- Braces the hub plate of a van's rear arm against the tube that carries it.
- Datum: the point where the tube's axis meets the hub plate's inner face.
- Tube: steel, 60 mm diameter, square to the hub plate and welded to it. The next arm plate stands 120 mm along it.
- Two braces sit on each arm, in planes through the tube's axis: one straight to the rear, one 67° up from there. The half shaft passes between them.
- In both directions the hub plate reaches at least 195 mm from the tube's axis.
- The nearest obstacles are two M12 bolt heads beside the upper brace. The damper's, on the next arm plate, is centred 24 mm from the brace's middle plane, and its bolt slides in past the brace; one on the hub plate is centred 27 mm from that plane.
- Worst moment tipping the hub plate: 1.5 kN·m, from a pothole and cornering together.
- Wet and salty; 200 a year.

A flat triangle, welded along two edges, stiffens the plate without touching the half shaft. I cut it from 8 mm S355, like the steel that it joins, and have it tumbled to take off the sharp edges before welding and coating.

One edge starts at the tube's surface, 30 mm from the axis, and runs along the hub plate to 185 mm. The other runs 112 mm along the tube, which leaves 8 mm before the next arm plate. The welding torch doesn't enter that gap, as its nozzle is nearly 20 mm wide. It is held beside the brace and leaned about 20° away from the arm plate, so that its wire reaches the end of both side welds.

The inner corner is square, and wouldn't seat over a finished weld between tube and hub plate. So I have both braces tacked on first; that weld then stops on each side of them.

If one gusset took the whole moment, its root of 8 × 112 mm has 16.7 cm³ and would see 90 MPa.

Both tips end 14 mm wide instead of in a point, because a sharp tip would burn away in the weld. Their free corners have a 5 mm radius. The same piece serves all four places.

The model, in FreeCAD:

```python
"""Hub gusset. Two of them, one on each side of the half shaft, brace the hub plate on the cross tube."""

import FreeCAD as App
import Part
from FreeCAD import Vector

PLATE = 8
CROSS_TUBE = (60, 6)
GUSSET = (185, 112)

(length, depth), root = GUSSET, CROSS_TUBE[0] / 2

points = [
    Vector(x, y, -PLATE / 2)
    for x, y in [(root, 0), (length, 0), (length, 14), (root + 14, depth), (root, depth)]
]
gusset = Part.Face(Part.makePolygon([*points, points[0]])).extrude(Vector(0, 0, PLATE))

# The two ends of the sloping side are rounded
rounded = [Vector(length, 14, 0), Vector(root + 14, depth, 0)]
corners = [e for e in gusset.Edges if any(e.CenterOfMass.isEqual(p, 0.001) for p in rounded)]

result = gusset.makeFillet(5, corners)
Part.show(result)
```
